This cap closes the rear of a small stepper motor and holds its rear bearing. Heights run forward from its outer face; x passes through the tie screws.

- Stator stack: 35.24 mm diameter, end face at 4.2, to be centred and gripped lightly.
- Bearing: 11 mm outside, 4 wide, from 1.6, free to slide, concentric with the stack within 0.01. Spring and shim fill 0.8 behind it. Load 16 N.
- Two M2 screws at x ±13.5, ends at 0.5, pulling 200 N each. An insulator covers the stack down to 3.4 there.
- On -y that insulator has a flange down to 2.2. The notch through it, 3.4 wide, open from radius 15.7 outward, sets the angle before the stack grips.
- Ring board, bore 14.8, from 2.0 to 2.6; solder to 1.4; film 0.2 behind it.
- Lead block on +y, from 1.3 to 5.0: 6.6 wide at its top, 3° draft, flaring 45° inside radius 17.3.
- A 5 mm shaft must be reachable from behind.
- 110 °C; 100,000 a year.

The bearing must run true to the stack, yet most of this cup touches nothing. So it is die-cast in A380, and only the rim, register, hub face and bearing pocket are turned, the register and pocket in one clamping.

The register is 35.2 mm across and 1 mm deep, a press of up to 0.04 mm. The pocket's floor is at 0.8, where the shim lies. The hub is 14 mm across at its end, so it passes inside the board with its draft. The main floor is 1 mm thick, which leaves 0.2 between film and solder.

Screw bosses rise to 3.2, just short of the insulator, and run into the wall as ribs. Below a small funnel, each screw has 2.1 mm of full thread. A 3 mm lug enters the insulator's notch with 0.2 a side.

The lead notch follows the block with 0.1 of play. Its 45° flare stops the block from being pulled out. A 7 mm opening lets a support reach the shaft.

The part in CadQuery (millimetres):

```python
"""Rear cap."""

import math
import cadquery as cq

BODY_D = 36.5
CAP_H = 5.2
REGISTER_D = 35.2  # centres each cap on the stack
REAR_REGISTER = 1
OPENING_D = 7
TIE_PITCH = 27
STOCK = 0.3  # turned off the faces and seats
DRAFT_OUT = 1.5
DRAFT_IN = 3
CAST_R = 0.8
MOUTH_D = 34
HUB_D = 14
LEAD_IN = 0.3
KEY_W = 3  # the lug that clocks a cap in a notch of the insulator
KEY_R = 15.9
KEY_HEADROOM = 0.3
REAR_WALL = 1
REAR_EDGE_R = 0.5
BOSS_D = 4.4  # at its foot
BOSS_TOP = 3.2
BOSS_DRAFT = 5
BOSS_EDGE = 0.7  # clears the coil ends
FUNNEL_D = 2.3  # leads the screw into its thread
SCREW_D = 2
SCREW_PITCH = 0.4
BLOCK_H = 3.7
BLOCK_Z = 1.3
BLOCK_INNER = 16.5
BLOCK_WAIST = 6.6
DOVETAIL = 45
BLOCK_DRAFT = 3
BLOCK_PLAY = 0.1
SHELF_L = 3.5  # under the board's tongue
BEARING_D = 11
STACK_Z = CAP_H - REAR_REGISTER
REAR_FLOOR = 0.8  # behind the shim
BLOCK_TOP = BLOCK_Z + BLOCK_H
TIE_SPOTS = [(-TIE_PITCH / 2, 0), (TIE_PITCH / 2, 0)]


def tan(degrees):
    return math.tan(math.radians(degrees))


def half_section(*corners):
    """A section to revolve, from corners (r, z) or (r, z, fillet radius)."""
    points = [c[:2] for c in corners]
    section = cq.Sketch().polygon([*points, points[0]])
    for r, z, radius in (c for c in corners if len(c) == 3):
        section = section.reset().vertices(cq.NearestToPointSelector((r, z, 0))).fillet(radius)
    return cq.Workplane("XZ").placeSketch(section.reset())


def register_cut(rim, seat):
    """What the lathe takes out of a cap's mouth, between the heights rim and seat."""
    r, way = REGISTER_D / 2, math.copysign(1, rim - seat)
    return half_section((HUB_D / 2 + 1, seat), (r, seat), (r, rim - way * LEAD_IN), (r + LEAD_IN / 2, rim), (HUB_D / 2 + 1, rim))


def pocket_cut(floor, mouth):
    """A bearing pocket with its lead-in."""
    r, way = BEARING_D / 2, math.copysign(1, mouth - floor)
    return half_section((0, floor), (r, floor), (r, mouth - way * LEAD_IN), (r + LEAD_IN, mouth), (0, mouth))


def key_lug(floor, seat):
    """Stands on a cap's floor against the wall on -y, and enters the insulator before the register grips the stack."""
    height = seat - KEY_HEADROOM - floor
    foot = KEY_W + 2 * height * tan(DRAFT_IN)
    return (
        cq.Workplane("XY", origin=(0, -KEY_R - KEY_W / 2, floor))
        .rect(foot, foot)
        .extrude(height, taper=DRAFT_IN)
        .faces(">Z").edges("|Y").chamfer(LEAD_IN)
        .intersect(cq.Workplane("XY").circle(MOUTH_D / 2).extrude(CAP_H))
    )


def dovetail(play, z):
    """The lead block's waist in plan, at the height z. It widens toward the inside, so that the leads can't pull it out."""
    half = BLOCK_WAIST / 2 + play - (BLOCK_TOP - z) * tan(BLOCK_DRAFT)
    neck, outer = REGISTER_D / 2 - LEAD_IN, BODY_D / 2 + 1
    wide, inner = half + (neck - BLOCK_INNER) * tan(DOVETAIL), BLOCK_INNER - SHELF_L
    side = [(wide, inner), (wide, BLOCK_INNER), (half, neck), (half, outer)]
    return [*side, *[(-x, y) for x, y in reversed(side)]]


def lead_notch():
    top = CAP_H + STOCK
    return (
        cq.Workplane("XY", origin=(0, 0, BLOCK_Z))
        .polyline(dovetail(BLOCK_PLAY, BLOCK_Z)).close()
        .workplane(offset=top - BLOCK_Z)
        .polyline(dovetail(BLOCK_PLAY, top)).close()
        .loft(ruled=True)
    )


def screw_boss():
    """Takes the thread of the screw on +x, and runs on into the wall as a rib."""
    funnel = cq.Solid.makeCone(
        FUNNEL_D / 2 - SCREW_PITCH, FUNNEL_D / 2, SCREW_PITCH,
        pnt=cq.Vector(TIE_PITCH / 2, 0, BOSS_TOP - SCREW_PITCH))
    return (
        cq.Workplane("XY", origin=(TIE_PITCH / 2 + BOSS_D / 2, 0, REAR_WALL))
        .slot2D(2 * BOSS_D, BOSS_D)
        .extrude(BOSS_TOP - REAR_WALL, taper=BOSS_DRAFT)
        .faces(">Z").edges().chamfer(BOSS_EDGE)
        .intersect(cq.Workplane("XY").circle(MOUTH_D / 2).extrude(CAP_H))
        .cut(cq.Workplane(obj=funnel))
    )


def rear_cap_casting():
    """Origin in the rear face; the die parts at the rim."""
    r, rim, floor, lean = BODY_D / 2, CAP_H + STOCK, REAR_FLOOR + STOCK, tan(DRAFT_IN)
    # Cup with its bearing hub
    cup = half_section(
        (OPENING_D / 2, 0), (r - CAP_H * tan(DRAFT_OUT), 0, REAR_EDGE_R), (r + STOCK * tan(DRAFT_OUT), rim),
        (MOUTH_D / 2, rim), (MOUTH_D / 2 - (rim - REAR_WALL) * lean, REAR_WALL, CAST_R),
        (HUB_D / 2 + (rim - REAR_WALL) * lean, REAR_WALL, CAST_R), (HUB_D / 2, rim),
        (BEARING_D / 2 - STOCK, rim), (BEARING_D / 2 - STOCK - (rim - floor) * lean, floor, STOCK),
        (OPENING_D / 2 - floor * lean, floor)).revolve()
    boss = screw_boss()
    return (
        cup
        .union(boss)
        .union(boss.rotate((0, 0, 0), (0, 0, 1), 180))
        .union(key_lug(REAR_WALL, STACK_Z))
        .cut(lead_notch())
    )


cap = rear_cap_casting()
# Rim and hub face
cap = cap.cut(cq.Workplane("XY", origin=(0, 0, CAP_H)).circle(BODY_D).extrude(STOCK))
# Register, bearing pocket and two M2 threads
cap = cap.cut(register_cut(CAP_H, STACK_Z).revolve())
cap = cap.cut(pocket_cut(REAR_FLOOR, CAP_H).revolve())
cap = cap.cut(cq.Workplane("XY").pushPoints(TIE_SPOTS).circle(SCREW_D / 2).extrude(CAP_H))

result = cap
```
